This body joins three air tubes, 3.97 ±0.1 mm outside, two in line and one square to them, with a passage of at least 2.5 mm; 300,000 are needed a year. Measured from the crossing of the axes, each port stops its tube at 3 mm, houses a seal (7.1 mm free diameter) from 4.5 to 7.2, seats a back ring (foot 7.8, pilot 8.15) at 7.7, and takes an 8.15 grab ring and a metal guide. The guide has an 8.32 barb ending at 12.9, a 7.7 neck from there to 14.2, then a 9.5 flange; it must stay in for good against 57 N outward, or 111 N at three times the 10.3 bar working pressure. The tee lies flat on a panel under two M3 screws, is at most 12 mm thick, and sees 0 to 60 °C, water and ethanol.

Three stepped bores and a low mass suit injection-moulded PBT-GF30, parted in the plane of the ports. A sliding core forms each bore, so every step widens outward: 4.2 mm for the tube, 6.7 for the seal, then 8.19 to 8.30 for the rings and guide.

The branch core ends on a flat of one run core. A 3.3 mm run passage makes that flat wide enough for the 3.0 mm branch.

A moulded ledge would have to stretch 8% to pass the barb, and this material breaks at 2 to 3%. So each mouth is moulded with a 10.35 mm collar, which a hot cone irons into the guide's neck. The ledge bears 57 N on 7.8 mm², or 7 MPa.

Two 5.8 mm bosses with 3.2 mm holes fill the corners beside the branch. They are 10 mm long, flush with the sockets, and leave 1.3 mm of wall between hole and seal pocket, and 1.1 mm beside the bore for the rings.

The model, in CadQuery:

```python
"""Body. Moulded with a collar round each mouth. Once a guide is in, a hot cone irons the collar down,
and the wall fills the neck behind the barb: a square ledge 0.3 deep."""

from math import radians, tan
import cadquery as cq

TUBE_BORE = 4.2  # mate: air tube of 5/32 inch outside diameter, 3.97 +-0.1
DRAFT = 0.6
LEAD, INSIDE_R = 0.2, 0.2  # lead-ins and inside corners
SOCKET_D, MOUTH_D, RUN_WAIST_D, BRANCH_WAIST_D = 10, 9.6, 8, 7.8
WAIST_Z, SOCKET_Z, TAPER_Z, MOUTH_Z = 3.4, 4.4, 12.2, 14.2
STEP_R, CROTCH_R = 0.4, 0.35
BOSS_AT, BOSS_D, BOSS_EDGE_R = 6.25, 5.8, 0.2
BOSS_L = SOCKET_D  # flush with the sockets, so that screws clamp the bosses on the wall
HOLE_D = 3.2  # mate: M3 screw, ISO 273 fine clearance
PASSAGE_D, RUN_D = 3, 3.3  # air passages of branch and run
BRANCH_END_Z, RUN_JOIN_Z = 0.6, 2  # where the passages meet
STOP_Z, FUNNEL_L, FUNNEL_ANGLE = 3, 0.5, 30  # tube stop, and the chamfer that leads a slanting tube to it
POCKET_D, POCKET_Z = 6.7, 4.5  # pocket of the seal
SEAT_D, STACK_Z = 8.3, 7.7  # bore for the two rings and the guide, and the step that seats the back ring
COLLAR_D, COLLAR_END_D, COLLAR_RAMP = 10.35, 10.1, 0.4  # moulded stock round each mouth, which the swage drives into the guide's neck
FLANGE_T = 0.65
BARB_Z, NECK_D = 12.9, 7.7  # the socket's mouth is swaged into the neck
BUTTON_T = 1.65
BUTTON_GAP = 1
PORT_ANGLES = (-90, 0, 90)
PASSAGES = ((RUN_D, -RUN_JOIN_Z), (PASSAGE_D, BRANCH_END_Z), (RUN_D, RUN_JOIN_Z))  # (diameter, z) of each inner end
GUIDE_FACE_Z = MOUTH_Z + FLANGE_T
UNDER_Z = GUIDE_FACE_Z + BUTTON_GAP
FACE_Z = UNDER_Z + BUTTON_T


def taper(length, degrees=DRAFT):
    """What draft adds to a diameter over this length."""
    return 2 * length * tan(radians(degrees))


def half_section(*points):
    """The half section of a round piece, from (diameter, z) points; a third number rounds that corner."""
    outline = [(d / 2, z) for d, z, *_ in points]
    section = cq.Sketch().polygon(outline + outline[:1])
    for d, z, radius in [point for point in points if len(point) == 3]:
        corner = cq.selectors.NearestToPointSelector((d / 2, z, 0))
        section = section.reset().vertices(corner).fillet(radius)
    return section.reset()


def socket(waist_d, swaged):
    """The outside of one port."""
    cone = [(SOCKET_D, TAPER_Z), (MOUTH_D, MOUTH_Z)]
    collar = [(SOCKET_D, BARB_Z - COLLAR_RAMP), (COLLAR_D, BARB_Z), (COLLAR_END_D, MOUTH_Z)]
    section = half_section(
        (0, 0), (waist_d, 0), (waist_d, WAIST_Z, STEP_R), (SOCKET_D, SOCKET_Z, STEP_R),
        *(cone if swaged else collar), (0, MOUTH_Z))
    return cq.Workplane("XZ").placeSketch(section).revolve(360, (0, 0, 0), (0, 1, 0))


def port_bore(passage_d, end_z, swaged):
    """The stepped bore of one port."""
    mouth = [(NECK_D, BARB_Z), (NECK_D, MOUTH_Z)] if swaged else [(SEAT_D + taper(MOUTH_Z - BARB_Z), MOUTH_Z, LEAD)]
    funnel_d = TUBE_BORE + taper(POCKET_Z - FUNNEL_L - STOP_Z)
    section = half_section(
        (0, end_z), (passage_d, end_z), (passage_d + taper(STOP_Z - end_z), STOP_Z),  # air passage
        (TUBE_BORE, STOP_Z), (funnel_d, POCKET_Z - FUNNEL_L), (funnel_d + taper(FUNNEL_L, FUNNEL_ANGLE), POCKET_Z),  # tube bore
        (POCKET_D, POCKET_Z, INSIDE_R), (POCKET_D + taper(STACK_Z - POCKET_Z), STACK_Z, LEAD),  # seal pocket
        (SEAT_D - taper(BARB_Z - STACK_Z), STACK_Z, INSIDE_R), (SEAT_D, BARB_Z),  # ring bore
        *mouth, (SOCKET_D, MOUTH_Z), (SOCKET_D, FACE_Z), (0, FACE_Z))  # mouth
    return cq.Workplane("XZ").placeSketch(section).revolve(360, (0, 0, 0), (0, 1, 0))


swaged = True

left, branch, right = PORT_ANGLES
run_socket, branch_socket = socket(RUN_WAIST_D, swaged), socket(BRANCH_WAIST_D, swaged)
bores = [
    port_bore(*passage, swaged).rotate((0, 0, 0), (0, 1, 0), port)
    for port, passage in zip((left, branch, right), PASSAGES)
]
boss = (
    cq.Workplane("XZ")
    .circle(BOSS_D / 2)
    .extrude(BOSS_L / 2, taper=DRAFT)
    .faces("<Y").edges().fillet(BOSS_EDGE_R)
    .mirror("XZ", union=True)
)
hole = (
    cq.Workplane("XZ")
    .circle(HOLE_D / 2)
    .extrude(BOSS_L / 2, taper=-DRAFT)
    .mirror("XZ", union=True)
)

body = (
    run_socket.rotate((0, 0, 0), (0, 1, 0), left)
    .union(run_socket.rotate((0, 0, 0), (0, 1, 0), right))
    .union(branch_socket)
)
crotch = body.edges().filter(lambda edge: edge.geomType() not in ("LINE", "CIRCLE"))
body = crotch.fillet(CROTCH_R)
for x in (-BOSS_AT, BOSS_AT):
    body = body.union(boss.translate((x, 0, BOSS_AT)))
for x in (-BOSS_AT, BOSS_AT):
    body = body.cut(hole.translate((x, 0, BOSS_AT)))
for bore in bores:
    body = body.cut(bore)

result = body
```
